A toy dog's rump swings 10.8° each way on an upright waist pin; this is its right half, with a hind leg. Datum: floor under that pin; x tailward, z up, "out" from the middle plane; mm.
- Left half: bosses 3.6 wide stand 0.6 past the middle at (x, z) (23.7, 20.2) and (6.2, 33.2), for 1.7 x 6 screws from this side, heads 3.2.
- Waist pin: 1.5, top at z 36.
- Follower: tabs 2.4 square at (6.6, 25.9), from 8.8 to 10.8 out, and at (19.1, 25.9), from 8.4 to 10.1.
- Belly panel: edge 6.1 out, top z 13.5; wings 1.1 thick on that level, x 4.9 to 6.9 reaching 9.1 out, x 11.5 to 15 reaching 7.4. It closes the leg, 6.3 out.
- Spring coil: x 22.3, top z 15.1; keep it down.
- Sole: head 5 x 2.4 at (20.6, 3.8), 8.6 to 13.8 out; a key 0.9 long under its front end reaches down to z 1.7. Its soft pawl, 0.6 thick, slants 30° tailward from the head to the floor, and needs room to fold further back.
- The chest swings inside, up to x 2.2. So does the gearbox that it carries: 20.5 back from the pin at z 15.4 to 23.5, with its motor and leads above, up to z 35.8.
- A hand presses with 30 N. Yearly: 300,000.

I mould this half in ABS, 1.2 mm thick and drawn sideways, with the leg left open toward the panel and cored by pockets. Another core comes up into the middle toe.

The screws enter here, so each has a tube with a 3.5 mm bore that sinks the head to 1.7 mm from the middle. Its inner end is recessed to take the other half's boss, which lines the two halves up. The rear screw is low, at z 20.2, and so helps to keep the hind legs together under a pressing hand.

Two frames grip the follower's tabs with only 0.06 mm of play, because the follower carries the rump on the waist pin, and play there lets the rump nod. A lug in the roof takes the pin's top in a 1.75 mm bore. One rib lies over the front wing, and a shelf lies 0.1 mm over the coil. In front of x 4.4 the underside is cut away to 9.9 mm from the middle, so that the chest can swing. The rim is rounded to 0.6 mm.

CAD program (CadQuery, mm):

```python
"""Rump right."""

import math
import cadquery as cq

WALL = 1.2  # shells
DRAFT, LEAST_DRAFT = 1, 0.6
PLAY = 0.1  # a side, between moulded pieces
FOOT = 0.45  # the paws stand on their soles, this far off the floor
CLEAR_D, BOSS_D = 1.85, 3.6
WAIST_PIN_D, WAIST_PIN_L = 1.5, 16  # ISO 8734
RIM_X, RIM_ARC, RIM_R = -4.5, 44, 0.6  # the rump's rounded rim falls back toward the flanks on an arc
STEP_X, STEP_Y = 4.4, 9.9  # the rump is open below, in front of the step in its rim
RUMP_LUG_Z = 34.2
PIN_LUG_L = 4
RIB_T = 1.15
RUMP_SCREWS = [(23.7, 20.2), (6.2, 33.2)]  # the rear one lies low, behind the gearbox, and keeps the hind legs together
TUBE_D, TUBE_BORE, TUBE_FLOOR, BOSS_SPIGOT = 5.3, 3.5, 1.7, 0.6
SPLAY = 2
STRIP_T = 1.45
ARCH_R = 1.5
RUMP_BELLY, RUMP_ARCH, RUMP_PLATE = 12.3, 6.3, (STEP_X, 22.5, 6.1)
RUMP_FLOOR = RUMP_BELLY + WALL
RUMP_WINGS = [(4.9, 6.9, 9.1), (11.5, 15, 7.4)]
WING_T = 1.1
WING_LAP = 1.1
REAR_WINDOW = [(21.5, RUMP_FLOOR), (20.8, 8.4), (20.2, 6.2), (16.8, 6), (15.8, 3.7), (17.6, 0.7), (24.8, 0.7), (26.2, 3.5), (26.9, 8.6), (24.2, RUMP_FLOOR)]
REAR_POCKETS = [([(16.2, 17.6), (16.6, 14.5), (19.2, 13.3), (21.7, 13.1), (21.8, 10), (22.4, 7.5), (22.4, 3), (25.4, 3), (26.1, 8.6), (21.9, 17.6)], 12.1),
                ([(16.9, 4.9), (16.9, 2.6), (24.2, 2.6), (24.2, 4.9)], 14.6)]
REAR_TOE = ((15, -12), 2.1, 5.8)
SOLE_X = (-20.6, 20.6)  # the pawls' roots
SOLE_Y, SOLE_W, PAWL_T, PAWL_RAKE, PAWL_FOLD = 8.6, 5.2, 0.6, 30, 1
SOLE_L, SOLE_Z, SOLE_TOP, SOLE_KEY = 5, 2.6, 5, 0.9  # its head is keyed inside the paw, and the panel shuts it in
WAIST_PIN_Z = 20
WIRE_D = 0.5
COIL_PITCH = 0.55
COIL_X = 22.3
LEG_ANGLE = 20
ARBOR_D = 2.2
SPRING_LAND = 0.25
SPRING_Z, COIL_ANGLE = RUMP_FLOOR + SPRING_LAND + WIRE_D / 2, 540 + 2 * LEG_ANGLE
SPRING_TOP = SPRING_Z + COIL_PITCH * COIL_ANGLE / 360 + WIRE_D / 2
SHELF_Z = SPRING_TOP + PLAY
ARM_Z, ARM_T, ARM_Y, ARM_W = 24.7, 2.4, 4.8, 3.6
YOKE_Y = 8.8
YOKE_TAB_X = 5.4
TAB_X = 17.9
TAB_L = 2.4


def egg(centre, radii, blend, full=2, back=None):
    """An ellipsoid, squarer as full rises over 2, with a radius of its own toward the tail. Off the middle it stands on both sides."""
    (cx, cy, cz), (front, ry, rz) = centre, radii

    def away(x, y, side, z):
        rx = back if back and x > cx else front
        u, v, w = abs(x - cx) / rx, abs(side - cy if cy else y) / ry, abs(z - cz) / rz
        a, b, c = u ** (full - 1), v ** (full - 1), w ** (full - 1)
        total = a * u + b * v + c * w + 1e-12
        return (total - total ** (1 - 1 / full)) / (math.hypot(a / rx, b / ry, c / rz) + 1e-12)
    return away, blend


def limb(start, end, blend):
    """A tapered rod with round ends, from one (x, y, z, radius) to another."""
    (x0, y0, z0, r0), length = start, math.dist(start[:3], end[:3])
    ax, ay, az, taper = ((b - a) / length for a, b in zip(start, end))
    lean = taper / math.sqrt(1 - taper ** 2)

    def away(x, y, side, z):
        px, py, pz = x - x0, (side if y0 or ay else y) - y0, z - z0
        along = px * ax + py * ay + pz * az
        off = math.sqrt(abs(px * px + py * py + pz * pz - along * along))
        foot = min(max(along + off * lean, 0), length)
        return math.hypot(off, along - foot) - r0 - taper * foot
    return away, blend


def arch(half, top, blend):
    """Carves the gap between the legs."""
    def away(x, y, side, z):
        u, v = side - half - math.tan(math.radians(SPLAY)) * (top - z) + ARCH_R, z - top + ARCH_R
        return math.hypot(max(u, 0), max(v, 0)) + min(max(u, v), 0) - ARCH_R
    return away, -blend


def trim(normal, at, blend):
    """Carves away all that lies beyond a plane."""
    nx, ny, nz = normal
    return (lambda x, y, side, z: at - nx * x - ny * y - nz * z), -blend


def depth(masses, x, y, z):
    """How far a point lies outside the blended masses."""
    side, total = math.hypot(y, 0.5), 1e3
    for away, blend in masses:
        sign = 1 if blend > 0 else -1
        a, b, reach = sign * total, away(x, y, side, z), abs(blend)
        total = sign * (min(a, b) - max(reach - abs(a - b), 0) ** 3 / (6 * reach * reach))
    return total


def on_skin(masses, start, way, inset=0):
    """Where a line from a point inside comes out of the masses."""
    (x, y, z), (dx, dy, dz) = start, way

    def outside(t):
        return depth(masses, x + dx * t, y + dy * t, z + dz * t) + inset
    a, at_a = 0, outside(0)
    while (at_b := outside(b := a + min(max(-at_a, 0.4), 4))) < 0:
        a, at_a = b, at_b
    while abs(at_c := outside(c := (a * at_b - b * at_a) / (at_b - at_a))) > 1e-4:
        a, at_a, b, at_b = (c, at_c, b, at_b / 2) if at_c < 0 else (a, at_a / 2, c, at_c)
    return cq.Vector(x + dx * c, y + dy * c, z + dz * c)


def faired(rows, count):
    """So many rows at even steps along the cubic B-spline that the given rows control."""
    rows = [[2 * a - b for a, b in zip(rows[0], rows[1])], *rows, [2 * a - b for a, b in zip(rows[-1], rows[-2])]]
    for k in range(count):
        place = k * (len(rows) - 3) / (count - 1)
        i = min(int(place), len(rows) - 4)
        t = place - i
        weights = ((1 - t) ** 3, 3 * t ** 3 - 6 * t * t + 4, -3 * t ** 3 + 3 * t * t + 3 * t + 1, t ** 3)
        yield [sum(w * v for w, v in zip(weights, column)) / 6 for column in zip(*rows[i:i + 4])]


def closed(points):
    return cq.Wire.assembleEdges([cq.Edge.makeSpline(points, periodic=True, parameters=list(range(len(points) + 1)))])


def sculpt(masses, spine, rings, points, inset=0):
    """A loft through rings round a spine of (x, y, z, rise): each is where an upright cone meets the skin.
    The first and the last are flat. An even number of rings that doesn't end in 8 keeps the loft free of ripples."""
    turns = [math.tau * k / points + 0.6 for k in range(points)]
    sections = []
    for *centre, rise in faired(spine, rings):
        flat, up = math.cos(math.radians(rise)), math.sin(math.radians(rise))
        sections.append([on_skin(masses, centre, (flat * math.cos(t), flat * math.sin(t), up), inset) for t in turns])
    for i in (0, -1):
        height = sum(p.z for p in sections[i]) / points
        sections[i] = [cq.Vector(p.x, p.y, height) for p in sections[i]]
    return cq.Workplane(obj=cq.Solid.makeLoft([closed(ring) for ring in sections[::-1]]))


def left_only(masses):
    """The masses with nothing added on the right, and rounded off a little past the middle."""
    def left(away):
        return lambda x, y, side, z: away(x, y, side if y < 0 else 0.5, z)
    return [(left(away), blend) for away, blend in masses] + [trim((0, 1, 0), 7, 4)]


DOWN = (0, 0, -1)
HAUNCH = [egg((0, 0, 21.7), (22, 13, 14.8), 1, 2.3),  # waist
          egg((8.4, 0, 24.6), (15, 10.9, 14.3), 4, 2.3, 16.9),  # croup
          egg((16, 0, 17.5), (10, 8.5, 7), 4, 3, 10.6),  # belly
          egg((20, 0, 24), (6, 9, 7), 2, 2.5, 6.2),  # seat
          egg((13.2, 5.4, 23.8), (9.7, 10.7, 12.2), 3, 2.1, 9.8),  # thigh
          trim((-1, 0, 0), 10, 3)]
HIND_LEG = [limb((16.4, 10.3, 19.4, 5.2), (23.4, 10.5, 12.7, 4.4), 4),
            limb((22, 3, 18, 3.5), (23.3, 8, 14, 3.6), 2)]  # fills in on the inner side of the hock
HIND_PAW = [limb((25, 10.3, 9.8, 4.1), (25.1, 11.4, 3.7, 3.8), 1.5),
            limb((22.9, 9.3, 11.9, 3.3), (23.3, 9.5, 3.8, 3.4), 1.5),  # inner side of the leg
            egg((21.6, 11.9, 3.3), (4.8, 4.4, 3.9), 2, 2.2),
            egg((18.9, 15.2, 3.8), (3.6, 2.2, 3.1), 2, 2.2, 4.5),  # three toes
            egg((16.8, 12, 4), (4.2, 2.7, 3.6), 0.8, 2.2, 6),
            limb((18.2, 12, 5.1, 2.4), (23, 11.6, 5.3, 2.5), 0.6),  # its instep
            egg((18.3, 8.4, 3.7), (3.8, 2.2, 3.3), 0.7, 2.2, 6)]
TAIL = limb((23.5, 0, 28.5, 2.8), (27, 0, 27.8, 1.7), 2)  # a stub
RUMP = left_only([*HAUNCH, trim(DOWN, -12.2, 2.5), *HIND_LEG, *HIND_PAW, TAIL, arch(RUMP_ARCH, 12, 1.2), trim(DOWN, 0.2, 1.5)])
RUMP_SPINE = [(21, -12, 3.5, -75), (21, -12, 3.5, -52), (21, -12, 3.5, -34), (21, -12, 3.5, -21), (21, -12, 3.5, -9), (21.4, -12, 3.5, 3), (22, -11.8, 3.6, 14),
              (22.7, -11.6, 4.2, 24), (23.6, -11.2, 5.5, 22), (23, -10.5, 9.5, 8), (22, -10, 13.5, -9), (20.5, -9, 15.5, -21), (19, -8, 18.5, -26),
              (18, -7, 21, -27), (17, -6, 22.5, -26), (16.5, -4.5, 24, -23), (15.5, -3.5, 25, -14), (14, -2.5, 25.5, -4), (12.5, -1.5, 26, 8),
              (11, -0.5, 26, 22), (9.5, 0.5, 26, 36), (9, 1.5, 25.5, 52), (9, 2, 26, 68), (8, 3, 27, 85)]
RUMP_ROOM_SPINE = [(14, -2, 13.2, 0), (14, -2, 15.5, -1), (14, -2, 18, -1), (14, -2, 21, 0), (13, -2, 23, 10), (11, -1, 24, 28), (10, 1, 25, 48),
                   (9, 2, 26, 68), (8, 3, 27, 85)]
SOLE_PLANE = cq.Plane((0, -12, FOOT), (1, 0, 0), (0, -math.tan(math.radians(DRAFT)), 1))  # the paws' undersides have draft


def span(x0, x1, z0, z1, y):
    """A rectangle from side to side, so far left of the middle."""
    return cq.Workplane("XZ", origin=((x0 + x1) / 2, -y, (z0 + z1) / 2)).rect(x1 - x0, z1 - z0)


def drafted(profile, reach, taper):
    """Extrudes an outline in XZ toward the left, with draft; its corners stay sharp."""
    outline = profile.val()
    end = outline.offset2D(-reach * math.tan(math.radians(taper)), "intersection")[0]
    return cq.Workplane(obj=cq.Solid.makeLoft([outline, end.translate(cq.Vector(0, -reach, 0))], True))


def rod(places, d, start, end, taper=0, plane="XZ"):
    """Round posts or holes, from start to end along the plane's normal; d at the start."""
    return cq.Workplane(plane).workplane(offset=start).pushPoints(places).circle(d / 2).extrude(end - start, taper=taper)


def socket(x, length, z, height, y, play):
    """A frame to leave standing in the open room of a left shell: it takes a tab that comes from the middle."""
    frame = drafted(span(x - RIB_T, x + length + RIB_T, z - RIB_T, z + height + RIB_T, y), 10, -LEAST_DRAFT)
    return frame.cut(drafted(span(x - play, x + length + play, z - play, z + height + play, y), 10, LEAST_DRAFT))


def rounded(corners, r, y=0, top=math.inf):
    """An outline in XZ, so far left of the middle, with its corners below the top rounded."""
    wire = cq.Workplane("XZ", origin=(0, -y, 0)).polyline(corners).close().val()
    wire = wire.fillet2D(r, [v for v in wire.Vertices() if v.Center().z < top])
    return cq.Workplane("XZ").newObject([wire])


def arch_section(half, belly, grow=0):
    """The gap between the legs, seen from the front."""
    spread = (belly + 1) * math.tan(math.radians(SPLAY))
    return [(-half - grow - spread, -1), (half + grow + spread, -1), (half + grow, belly), (-half - grow, belly)]


def pawl_face(z, side):
    """The pawl's front (-1) or back (1) at this height, as (x, z)."""
    rake = math.radians(PAWL_RAKE)
    return (SOLE_Z - z) * math.tan(rake) + side * PAWL_T / 2 / math.cos(rake), z


def sole_head():
    """A sole's head, seen from the side: from behind the pawl, over the top and round its key."""
    half, key = SOLE_L / 2, SOLE_Z - SOLE_KEY
    return [(half, SOLE_Z), (half, SOLE_TOP), (-half, SOLE_TOP), (-half, key), (SOLE_KEY - half, key), (SOLE_KEY - half, SOLE_Z), pawl_face(SOLE_Z, -1)]


def leg_seats(shell, window, half, belly, pockets, toe, sole_x):
    """Cuts the rebate for the panel, the pockets behind it, the toe's core and the seat for the sole into the open shell."""
    outline = rounded([(x, z if z > 1 else -2) for x, z in window], 1.6, top=11).val()  # open below
    rebate = cq.Workplane("XZ").newObject(outline.offset2D(PLAY, "intersection")).toPending().extrude(12, both=True)
    gap = cq.Workplane("YZ").polyline(arch_section(half, belly + 2, STRIP_T)).close().extrude(40, both=True)
    shell = shell.cut(rebate.intersect(gap))
    for corners, reach in pockets:
        shell = shell.cut(drafted(rounded(corners, 0.8, 1), reach - 1, DRAFT))
    at, d, height = toe
    shell = shell.cut(rod([at], d, 0, height, DRAFT, "XY"))
    neck, heel = pawl_face(SOLE_Z, 1)[0] + PAWL_FOLD / 2, pawl_face(0, 1)[0] + PAWL_FOLD
    seat = (
        cq.Workplane("XZ", origin=(sole_x, -half, 0))
        .polyline([*sole_head(), pawl_face(-1, -1), (heel, -1), (heel, 2 * FOOT), (neck, SOLE_Z - 0.5), (neck, SOLE_Z)])
        .close()
        .offset2D(PLAY, "intersection")
    )
    return shell.cut(drafted(seat, SOLE_Y + SOLE_W + PLAY - half, LEAST_DRAFT))


def screw_holes(shell, screws):
    """The left shell has bosses with a spigot; the right has the tubes that take the spigots and sink the heads."""
    return (
        shell.cut(rod(screws, BOSS_D + PLAY, -1, BOSS_SPIGOT))
        .cut(rod(screws, CLEAR_D, 0, TUBE_FLOOR + 1))
        .cut(rod(screws, TUBE_BORE, TUBE_FLOOR, 18, -LEAST_DRAFT))
    )


def rump_skin():
    return (
        sculpt(RUMP, RUMP_SPINE, 92, 112)
        .intersect(cq.Workplane(SOLE_PLANE).rect(200, 200).extrude(100))
        .intersect(cq.Workplane("XY", origin=(RIM_X + RIM_ARC, 0, 0)).circle(RIM_ARC).extrude(50, both=True))
        .faces("%CYLINDER").edges().fillet(RIM_R)
        .intersect(cq.Workplane("XZ").rect(200, 200).extrude(100))
    )


def rump_room():
    room = sculpt(left_only(HAUNCH), RUMP_ROOM_SPINE, 32, 72, inset=WALL)
    room = room.intersect(drafted(span(RIM_X - 1, 40, RUMP_FLOOR - PLAY, 45, -1), 25, LEAST_DRAFT))
    # takes the top of the waist pin
    room = room.cut(drafted(span(-PIN_LUG_L / 2, PIN_LUG_L / 2, RUMP_LUG_Z, 45, -2), 12, -LEAST_DRAFT))
    room = room.cut(socket(YOKE_TAB_X, TAB_L, ARM_Z, ARM_T, YOKE_Y + PLAY, 0.06))
    room = room.cut(socket(TAB_X, TAB_L, ARM_Z, ARM_T, ARM_Y + ARM_W + PLAY, 0.06))
    front, back, tip = RUMP_WINGS[0]
    # holds the panel's wing down
    rib = span(front - 2 * PLAY, back - 3 * PLAY, RUMP_FLOOR + WING_T + PLAY, RUMP_FLOOR + WING_T + PLAY + RIB_T, tip - WING_LAP)
    room = room.cut(drafted(rib, 5, -LEAST_DRAFT))
    # behind the arbor, keeps the spring's coil down
    shelf = span(COIL_X + ARBOR_D / 2 + 1.5 * PLAY, 40, SHELF_Z, SHELF_Z + RIB_T, -2)
    return room.cut(drafted(shelf, 10, -LEAST_DRAFT))


shell = rump_skin().cut(rump_room().cut(rod(RUMP_SCREWS, TUBE_D, -2, 18, -LEAST_DRAFT)))
# for the panel
seat = span(RIM_X - 2, REAR_WINDOW[-1][0] + 2 * PLAY, 8, RUMP_FLOOR + 0.4, -1)
shell = shell.cut(drafted(seat, 1 + RUMP_PLATE[2] + PLAY, LEAST_DRAFT))
# the chest swings here
step = span(RIM_X - 2, STEP_X, 8, 18, -1)
shell = shell.cut(drafted(step, 1 + STEP_Y, DRAFT))
shell = leg_seats(shell, REAR_WINDOW, RUMP_ARCH, RUMP_BELLY, REAR_POCKETS, REAR_TOE, SOLE_X[1])
shell = shell.cut(rod([(0, 0)], WAIST_PIN_D + 0.25, RUMP_LUG_Z - 1, WAIST_PIN_Z + WAIST_PIN_L + 0.3, plane="XY"))
shell = screw_holes(shell, RUMP_SCREWS)

result = shell.mirror("XZ")
```
